Carries a drill head along a 50 mm square column. Datum: column axis at feed-shaft height; x backwards, y sideways, z up (mm).
- Feed shaft: along y at x -48.9; two 17 x 35 x 10 bearings, inner faces at y ±35.5. Its 31 mm pinion enters sideways and meshes with a rack on the column's front, 20 wide, which reaches to x -37.
- Gear case: face at x -85; key 10 x 8 x 90 along y at z -56.5; M8 threads at y ±41, z -33.5 and -79.5.
- Rear cover: face at x 25; M5 screws at y ±37.5, z ±91.
- Guide pads, 40 tall, at z ±77: two in front, one each side. Front pads are 9 wide at y ±17, with their backs at x -28.5; each has two pegs, 4 across and 4.5 long, 13 above and below its middle. Side pads have plates whose backs are 32.5 from the axis, M6 set screws at z ±66.5 and M5 retaining screws at z ±87.5.
- Clamp pad 50 x 19.4 x 6 on the column's -y face at z 41, pushed by an M10 bolt.
- Load: 1,500 N upwards at x -183; 39 N m about z.
- Above z 41, stay behind x -66.
- Wet slurry. 3,000 a year.

So many seats in one body, at this volume, point to a die casting in A380, machined on four sides and painted. It is a channel open at the back: it meets the column from the front, and a slide can core it.

The pads end at z ±97, so the body runs to about ±99. Walls are 4.5 mm. Ribs reach in close behind the side plates, which gives the M6 set screws about 9 mm of thread.

The feed bearings sit in 35 mm bores in line through both sides, and the pinion passes through them.

The mounting flange is 100 x 65 mm and 16 mm deep, cored between its screw bosses. The load acts 98 mm in front of it, so 147 N m pulls on the lower screws. About the flange's top edge, 55 mm above them, that is 1.3 kN each, which is light for M8. A milled keyway takes the upward force, so the screws don't work in shear.

The part in CadQuery (millimetres):

```python
"""Carriage."""

import math
import cadquery as cq

STOCK = 0.6  # on machined faces of castings
TIGHT = 0.012
PITCH = {3: 0.5, 4: 0.7, 5: 0.8, 6: 1, 8: 1.25, 10: 1.5, 12: 1.75}
COLUMN = 50
FACE = COLUMN / 2
RACK_MODULE = 2
RACK_HEIGHT = 12
RACK_PLAY = 0.3
FEED_GEAR = (RACK_MODULE, 13, 0.3, 31)
CARRIAGE_H, CARRIAGE_W, CARRIAGE_FRONT, BOSS_W, CARRIAGE_WALL = 98.5, 42, -43, 46, 4.5
PINION_X = -(FACE + RACK_HEIGHT + RACK_PLAY - RACK_MODULE + RACK_MODULE * (FEED_GEAR[1] / 2 + FEED_GEAR[2]))
FLANGE_FRONT, FLANGE_BACK, FLANGE_Z, FLANGE_H, FLANGE_W = -85, -69, -56.5, 65, 50
FLANGE_SCREWS = [(y, FLANGE_Z + z) for y in (-41, 41) for z in (-23, 23)]
KEY_W = 10
KEY_H = 8
PAD_T = 3.4
PLATE_T = 4
PAD_Z = 77
PAD_PLAY = 0.05
PAD_SCREW_Z, ADJUSTER_Z, PAD_SCREW_SEAT = 87.5, 66.5, 38.8
PAD_BACK = FACE + PAD_PLAY + PAD_T
PLATE_BACK = PAD_BACK + PLATE_T
FRONT_PAD_Y = 17
FRONT_PEG_Z = 13
FRONT_PEG_D = 4
LOCK_Z, LOCK_BOSS = 41, 52
LOCK_SLOT = 20
COVER_SCREWS = [(y, z) for y in (-37.5, 37.5) for z in (-91, 91)]
FEED_BEARING_Y = 35.5


def slope(degrees):
    return math.tan(math.radians(degrees))


def peg(x, z, d, y0, y1, draft=0):
    """A round boss or hole along y, d across at y0, that narrows by the draft toward y1."""
    h, start, way = abs(y1 - y0), cq.Vector(x, y0, z), cq.Vector(0, y1 - y0, 0)
    if draft:
        return cq.Solid.makeCone(d / 2, d / 2 - h * slope(draft), h, start, way)
    return cq.Solid.makeCylinder(d / 2, h, start, way)


def slab(x, y, z):
    """A block between two x, two y and two z."""
    return cq.Workplane("XY", origin=(x[0], y[0], z[0])).box(x[1] - x[0], y[1] - y[0], z[1] - z[0], centered=False)


def outline(points, radii=()):
    """A closed outline; radii round its corners in turn."""
    wire = cq.Wire.makePolygon([cq.Vector(*p) for p in points], close=True)
    for point, r in zip(points, radii):
        if r:
            wire = wire.fillet2D(r, [v for v in wire.Vertices() if math.dist((v.X, v.Y), point) < 0.01])
    return wire


def drafted(wire, depth, angle=1):
    """Extrudes an outline of x and z from the middle toward -y, with drafted sides that meet in sharp corners."""
    end = wire.offset2D(-depth * slope(angle), "intersection")[0].moved(cq.Location(cq.Vector(0, 0, depth)))
    solid = cq.Solid.makeLoft([wire, end], True)
    return cq.Workplane(obj=solid.rotate(cq.Vector(0, 0, 0), cq.Vector(1, 0, 0), 90))


def tapped(body, points, d, top, depth):
    """Blind threads along x, down from top; the core hole is drilled three pitches deeper."""
    start = cq.Workplane("YZ", origin=(top, 0, 0)).pushPoints(points)
    core = round(d - PITCH[d], 1)
    body = body.cut(start.circle(d / 2).extrude(-depth))
    start = cq.Workplane("YZ", origin=(top, 0, 0)).pushPoints(points)
    return body.cut(start.circle(core / 2).extrude(-depth - 3 * PITCH[d]))


def plan(half, radii=()):
    """An outline that is symmetric about x, from its corners on +y; radii round them in turn."""
    points = [(x, -y) for x, y in half] + list(reversed(half))
    return cq.Workplane("XY").add(outline(points, [*radii, *reversed(radii)])).toPending()


def carriage_room():
    """The channel for column, rack, pinion and pads"""
    inside = CARRIAGE_W - CARRIAGE_WALL
    room = plan([(-39.5, 16), (-30, 27), (-11, inside - 0.3), (80, inside + 1.5)], (2, 4, 4, 0)).extrude(160, both=True)
    # hollows the pinion's boss and the corners above it
    room = room.union(
        cq.Workplane("XZ")
        .polyline([(80, -15), (-30, -13), (-28, -5), (-28, 5), (-34, 15), (-44, 20), (-52, 20.5), (-52, 22), (-26, 44), (80, 46)])
        .close()
        .extrude(inside + 2, both=True)
    )
    room = room.union(plan([(-39.5, 16), (-25.7, inside), (80, inside + 2)]).extrude(130).translate((0, 0, 30)))
    room = room.intersect(plan([(-60, inside - 1.3), (80, inside + 1.5)]).extrude(160, both=True))
    room = room.union(
        cq.Workplane("ZY", origin=(-35, 0, -7))
        .placeSketch(cq.Sketch().rect(36, 33).vertices().fillet(3))
        .extrude(30, taper=1.5)
    )
    room = room.union(cq.Workplane("ZY", origin=(-35, 0, -90.3)).slot2D(23, 6, 90).extrude(19, taper=2))
    # ribs behind the pad plates
    for z, h in ((ADJUSTER_Z, 10), (101, 38)):
        room = room.cut(
            cq.Workplane("YZ", origin=(-36, 0, 0))
            .rarray(2 * PLATE_BACK + 20.4, 2 * z, 2, 2)
            .rect(20, h)
            .extrude(116, taper=0.6)
        )
    # ribs that cradle the lock pad
    room = room.cut(
        cq.Workplane("YZ", origin=(-45, 0, 0))
        .pushPoints([(-FACE - 10.5, LOCK_Z + side * (LOCK_SLOT / 2 + 2)) for side in (-1, 1)])
        .rect(20, 4.4)
        .extrude(45 + FACE + 2, taper=0.6)
    )
    # and end its seat
    room = room.cut(
        cq.Workplane("YZ", origin=(-45, 0, 0))
        .pushPoints([(-FACE - 5, LOCK_Z)])
        .rect(6, LOCK_SLOT + 4)
        .extrude(45 - FACE - 0.6, taper=1.5)
    )
    # ribs under the front pads
    room = room.cut(
        cq.Workplane("YZ", origin=(-40, 0, 0))
        .pushPoints([
            (y, z + dz)
            for y in (-FRONT_PAD_Y - 4, FRONT_PAD_Y + 4)
            for z in (-PAD_Z, PAD_Z)
            for dz in (-FRONT_PEG_Z, 0, FRONT_PEG_Z)
        ])
        .rect(18, 7)
        .extrude(40 - PAD_BACK, taper=1.5)
    )
    return room.union(
        cq.Workplane("YZ", origin=(-PAD_BACK, 0, 0))
        .pushPoints([
            (y, z + dz)
            for y in (-FRONT_PAD_Y, FRONT_PAD_Y)
            for z in (-PAD_Z, PAD_Z)
            for dz in (-FRONT_PEG_Z, FRONT_PEG_Z)
        ])
        .circle(FRONT_PEG_D / 2)
        .extrude(-5)
    )


def flange_cells():
    """The pockets of the mounting flange, between its rim, its four screw bosses and its ribs"""
    boss = outline([(-11.5, -11.5), (11.5, -11.5), (11.5, 11.5), (-11.5, 11.5)], [7] * 4)
    return (
        cq.Sketch()
        .rect(2 * FLANGE_W - 7, FLANGE_H - 7)
        .rect(41, 80, mode="s")
        .push([(0, 6.5), (0, -6.5)])
        .rect(110, 4, mode="s")
        .reset()
        .vertices()
        .fillet(2)
        .reset()
        .push([(y * 1.1, (z - FLANGE_Z) * 1.17) for y, z in FLANGE_SCREWS])
        .face(boss, mode="s")
        .reset()
    )


def flange_room():
    """Cores out the flange and the neck behind it"""
    front = FLANGE_FRONT - 1.5
    cells = (
        cq.Workplane("YZ", origin=(front, 0, FLANGE_Z))
        .placeSketch(flange_cells())
        .extrude(FLANGE_BACK - FLANGE_FRONT - 3, taper=2)
    )
    neck = (
        cq.Workplane("YZ", origin=(front, 0, FLANGE_Z))
        .placeSketch(cq.Sketch().rect(34, FLANGE_H - 7).vertices().fillet(3))
        .extrude(CARRIAGE_FRONT - FLANGE_FRONT + 1, taper=1.5)
    )
    screws = (
        cq.Workplane("YZ", origin=(front, 0, 0))
        .pushPoints(FLANGE_SCREWS)
        .circle(8.5 / 2)
        .extrude(FLANGE_BACK - FLANGE_FRONT + 2.5, taper=1.5)
    )
    return cells.union(neck).union(screws)


def carriage_casting():
    low, high, h = FLANGE_Z - FLANGE_H / 2 - 0.9, FLANGE_Z + FLANGE_H / 2 + 0.9, CARRIAGE_H + 0.4
    # channel
    body = drafted(outline([(CARRIAGE_FRONT - 1, -h), (FACE + 1.3, -h), (FACE + 1.3, h), (CARRIAGE_FRONT - 1, h)]), CARRIAGE_W)
    for corner, way in (([(-28, -CARRIAGE_W)], 1), ([(-33, -30), (-12, -CARRIAGE_W)], -1)):
        body = body.cut(
            cq.Workplane("XY")
            .polyline([(-50, -7), (-50, -50), (corner[-1][0], -50), *corner[::-1]])
            .close()
            .extrude(way * 110)
        )
    # neck
    body = body.union(drafted(outline([
        (-75, -91.5), (FLANGE_BACK, -91.5), (-42, -h), (-30, -h),
        (-30, 0), (FLANGE_BACK - 1, 0), (FLANGE_BACK - 1, high - 3), (-75, high - 3),
    ]), 20))
    # flange
    body = body.union(drafted(outline([
        (FLANGE_FRONT - 1.5, low), (FLANGE_BACK + 0.9, low), (FLANGE_BACK + 0.9, high), (FLANGE_FRONT - 1.5, high),
    ]), FLANGE_W))
    # ribs
    sides = plan([(-80, FLANGE_W), (FLANGE_BACK, FLANGE_W), (-9, CARRIAGE_W - 0.5)]).extrude(-110)
    for points in (
        [(-72, FLANGE_Z - 2.5), (-10, FLANGE_Z - 2.5), (-10, FLANGE_Z + 2.5), (-72, FLANGE_Z + 2.5)],
        [(-75, -91.5), (FLANGE_BACK, -91.5), (-42, -h), (-10, -h), (-10, 5 - h), (-42, 5 - h), (FLANGE_BACK, -86.5), (-75, -86.5)],
    ):
        body = body.union(drafted(outline(points), FLANGE_W).intersect(sides))
    # pinion boss, which runs out into the side
    boss = drafted(outline(
        [(-72.5, -26), (-69, -26), (-68, -15), (-64, -15), (-49, -26), (-3, -8), (-27, 49), (-72.5, 10)],
        (0, 0, 0, 0, 23, 0, 0, 23),
    ), BOSS_W)
    turned = (
        cq.Workplane("XY", origin=(PINION_X, 0, 0))
        .polyline([(0, 0), (60, 0), (60, -39), (44, 0.3 - CARRIAGE_W), (21.5, -BOSS_W), (0, -BOSS_W)])
        .close()
        .revolve(360, (0, 0, 0), (0, 1, 0))
    )
    body = body.union(boss.intersect(turned))
    body = body.cut(peg(PINION_X, 0, 33.2, -BOSS_W, 0, 0.7))
    body = body.cut(peg(PINION_X, 0, 34.3, -BOSS_W, -FEED_BEARING_Y - STOCK, 1.5))
    # flat seats for the screw heads
    for _, z in FLANGE_SCREWS[:2]:
        body = body.cut(slab((FLANGE_BACK, FLANGE_BACK + 1), (-FLANGE_W, -34), (z - 6.6, z + 6.6)))
    body = body.union(body.mirror("XZ"))
    body = body.union(peg(0, LOCK_Z, 18, 1 - CARRIAGE_W, -LOCK_BOSS, 5))
    body = body.cut(peg(0, LOCK_Z, 8.3, -LOCK_BOSS, -FACE - 10, 1.5))
    return body.cut(carriage_room()).cut(flange_room())


SIDES = (-1, 1)

carriage = carriage_casting()
carriage = carriage.cut(slab((FACE, 40), (-60, 60), (-110, 110)))
carriage = carriage.cut(slab((-100, FLANGE_FRONT), (-60, 60), (-110, 0)))
carriage = carriage.cut(
    slab((-100, FLANGE_FRONT + KEY_H / 2 + 0.2), (-60, 60), (FLANGE_Z - KEY_W / 2, FLANGE_Z + KEY_W / 2))
)
carriage = carriage.cut(
    cq.Workplane("YZ", origin=(FLANGE_FRONT, 0, 0))
    .pushPoints(FLANGE_SCREWS)
    .circle(9 / 2)
    .extrude(FLANGE_BACK + 0.5 - FLANGE_FRONT)
)
carriage = tapped(carriage, COVER_SCREWS, 5, FACE, 15)
for side in SIDES:
    carriage = carriage.cut(peg(PINION_X, 0, 35 - TIGHT, side * FEED_BEARING_Y, side * BOSS_W))
    for s in (-1, 1):
        carriage = carriage.cut(peg(0, s * ADJUSTER_Z, 6, side * FACE, side * CARRIAGE_W))
        carriage = carriage.cut(peg(0, s * PAD_SCREW_Z, 5, side * FACE, side * CARRIAGE_W))
        carriage = carriage.cut(peg(0, s * PAD_SCREW_Z, 9, side * PAD_SCREW_SEAT, side * CARRIAGE_W))
carriage = carriage.cut(peg(0, LOCK_Z, 10, -FACE, -LOCK_BOSS))

result = carriage
```
